While a switch is ON, a catch hooks in front of this arm and so keeps the box's door shut. A screwdriver can turn the arm aside. Places are (right, up) from the axis of its spindle, in mm.
- Spindle: its end, 5.95 mm across and 4 mm long, is TIG welded into the arm's bore. The weld turns the arm and holds it on against the tug.
- Catch: a hook 32 to 37 right of the axis hangs from 10 above it to 1 below. Turning the arm's tip down by 20 degrees must free it.
- Stop: a level shelf 10 below the axis, from -13 to 22, ends the swing both ways.
- Return spring: hooks on at (16, 3) and pulls up with at most 20 N.
- Load: a tug at the locked door pushes the arm rearward with 309 N at the hook.
- The box's wall stands 56 right.
- 1,000 a year, for indoor use.

A flat plate is enough, because its outline does the work. It is laser cut from 4 mm S355, as thick as the spindle's end is long, with the 6 mm bore reamed, and zinc plated after the spindle is welded in.

The tip runs to 46 mm, 9 past the hook, and is 8.9 mm high, all of it behind the hook. Turned 20 degrees, its top edge lies 3 mm below the axis at the hook, which leaves 2 mm of clearance.

The underside makes both stops. Left of the axis it is level and rests on the shelf, held there by the spring. To the right it rises at 18.6 degrees, so it meets the shelf's far end at 20 degrees.

The tug bends the plate across its thickness. Beside the bore 12 mm of height remains, so the stress is 309 x 34 / (12 x 4² / 6) = 328 N/mm². That is close to the limit of S355 and well beyond S235.

The part in OpenSCAD (millimetres):

```openscad
// Override arm.

$fn = 96;

ARM_TOP = 8;
ARM_EYE = 16;
PLATE_T = 4;

edge = [[-13, -10], [0, -10], [27, -0.9], [46, -0.9], [46, ARM_TOP], [-13, ARM_TOP]];

// Outline with its inner and outer corners rounded to radius.
module outline(points, radius) {
    offset(r = radius)
        offset(r = -2 * radius)
            offset(delta = radius)
                polygon(points);
}

// A flat piece, with holes given as [diameter, places].
module flat(points, t, radius, bores = []) {
    linear_extrude(t)
        difference() {
            outline(points, radius);
            for (bore = bores, place = bore[1])
                translate(place)
                    circle(d = bore[0]);
        }
}

flat(edge, PLATE_T, 1, [[6, [[0, 0]]], [4, [[ARM_EYE, ARM_TOP - 5]]]]);
```
